A small outdoor aircraft is switched on, and stopped in an emergency, by a tactile switch behind its plastic wall. This part passes the finger's push to the switch.

Measured outward from the switch's tip:
- the wall's outer face is at 3.5 mm; its inner face leans by 5 degrees, and behind a 3.7 mm circle round the hole's axis it is at 2.0 mm at the top and 2.3 mm at the bottom;
- the wall has a 3.1 mm hole, with a flat seat 6.4 mm across round it outside;
- the switch clicks after 0.3 mm at 2.6 N.

The part must:
- keep a shower out of the hole;
- return by itself and put no load on the switch at rest;
- bear 0.4 mm of misplacement between wall and switch;
- need less than 6 N in all;
- stand out less than 3 mm from the seat;
- go in from outside, without tools or loose pieces.

Quantity: 2,000 a year.

One soft piece can seal, spring back and hold itself in, so I mould it in silicone, of 70 Shore A.

A cone with a 3.7 mm shoulder is pushed through the 3.1 mm hole and snaps open behind the wall, 0.3 mm a side. The 2.9 mm stem then slides freely in the hole.

Outside, a 4.8 mm head carries a thin skirt, 0.3 mm thick, that flares to 5.9 mm and rests on the 6.4 mm seat. It is moulded 0.1 mm too long, to press on the wall, close the hole and push the button out. On the leaning inner face the shoulder would bear only at the top and have 0.3 mm of play at the bottom, so the button could tip and lift its skirt there. I therefore ask the wall's designer for a flat land inside, 4.5 mm across and at 2.0 mm, for the whole shoulder to bear on. It is about 0.3 mm thick at the bottom and runs out at the top. Until the wall has it, the seal isn't sure. I expect the skirt to add about 2 N, or 4.6 N with the switch.

The inner end is a pip 2.4 mm across and 0.2 mm long, which stops 0.4 mm short of the switch. With wall and switch 0.4 mm too close it only just touches, and puts no load on the switch at rest. A soft pip 1 mm across that reached the switch from the start would then lean on it with roughly 1 N of the 2.6 N that click it.

With the switch 0.4 mm too far, the pip moves 0.8 mm to reach it and 0.3 mm more to click it, 1.1 mm in all. The silicone gives as well: 2.6 N on the stem's 6.6 mm² is 0.4 MPa, which at a modulus of about 5 MPa shortens 5 mm of it by 0.4 mm. So the head moves 1.5 mm of the 2.0 mm under it, and leaves 0.5 mm for the folded skirt. That is why the skirt is only 0.3 mm thick and the pip is wide: a 1 mm pip would sink in by about 0.4 mm more. A skirt that folds double would take 0.6 mm, and my 2 N for it are an estimate, so a first sample must show that the button clicks there below 6 N and springs back.

The head is 0.8 mm thick and stands out 2.8 mm, under the 3 mm allowed, with its rim rounded by 0.5 mm.

CAD program (build123d, mm):

```python
"""Button. Along z, outward from the switch. Its cone is buttoned through the wall, and its shoulder needs a flat land there to bear on.
Its pip stops 0.4 short of the switch, so that 0.4 of misplacement puts no load on the switch at rest.
Its skirt presses on the wall's outer face, to seal the hole and push the button out, and adds about 2 N to the switch's 2.6."""

import math
from build123d import *

ROTOR_X, ROTOR_Y = 120, 86
SCALLOP_R = 80.5
END_R = ROTOR_X - SCALLOP_R
WALL = 1
BEAD_Z = 31
BEAD, CANOPY_LEAN, CANOPY_BOW_R = 0.6, 2.5, 320
BUTTON_D, BUTTON_HEAD_H, BUTTON_SEAT_D, BUTTON_ROOM = 4.8, 0.8, 6.4, 2  # the room takes a push of 1.5 and the folded skirt
BUTTON_HOLE_D, BUTTON_FLANGE_D, BUTTON_SKIRT_T, BUTTON_FLARE, BUTTON_PRELOAD = 3.1, 3.7, 0.3, 0.55, 0.1
PIP_D = 2.4
PIP_L, PIP_GAP = 0.2, 0.4  # the gap is from the switch's tip, at rest
ARM_Z = 29.5
ARM_T = 3
ARM_TOP = ARM_Z + ARM_T
PLATE_T = 1
NUT_H = 1.5
PLATE_TOP = ARM_TOP + PLATE_T
SPACER_H, DRIVE_T, MAIN_T = 2.5, 1, 0.8
DRIVE_Z = PLATE_TOP + NUT_H + SPACER_H
DRIVE_TOP = DRIVE_Z + DRIVE_T
GROMMET_FLANGE = 2.3
MAIN_Z = DRIVE_TOP + GROMMET_FLANGE
MAIN_TOP = MAIN_Z + MAIN_T
BUTTON_Z, SWITCH_TIP_Y = MAIN_TOP + 4, -120.8


def tan(a):
    return math.tan(math.radians(a))


def wall_inset(z):
    return BEAD + (z - BEAD_Z) * tan(CANOPY_LEAN) + (z - BEAD_Z) ** 2 / (2 * CANOPY_BOW_R)


def end_wall_y(z, depth=0):
    return ROTOR_Y + END_R - wall_inset(z) - depth


BUTTON_FACE_Y, BUTTON_SEAT_Y = -end_wall_y(BUTTON_Z - BUTTON_SEAT_D / 2, -0.1), -end_wall_y(BUTTON_Z + BUTTON_FLANGE_D / 2, WALL)

flange, seat = SWITCH_TIP_Y - BUTTON_SEAT_Y, SWITCH_TIP_Y - BUTTON_FACE_Y
head, lip, stem_r, r = seat + BUTTON_ROOM, seat - BUTTON_PRELOAD, BUTTON_HOLE_D / 2 - 0.1, BUTTON_D / 2
with BuildPart() as button:
    with BuildSketch(Plane.XZ):
        Polygon((0, PIP_GAP), (PIP_D / 2 - 0.1, PIP_GAP), (PIP_D / 2, PIP_GAP + PIP_L), (BUTTON_FLANGE_D / 2, flange - 0.3), (BUTTON_FLANGE_D / 2, flange), (stem_r, flange), (stem_r, head),
                (r - BUTTON_SKIRT_T, head), (r + BUTTON_FLARE - BUTTON_SKIRT_T, lip), (r + BUTTON_FLARE, lip), (r, head), (r, head + BUTTON_HEAD_H), (0, head + BUTTON_HEAD_H), align=None)
    revolve(axis=Axis.Z)
    fillet(button.edges().filter_by(GeomType.CIRCLE).sort_by(Axis.Z)[-1], 0.5)

result = button.part
```
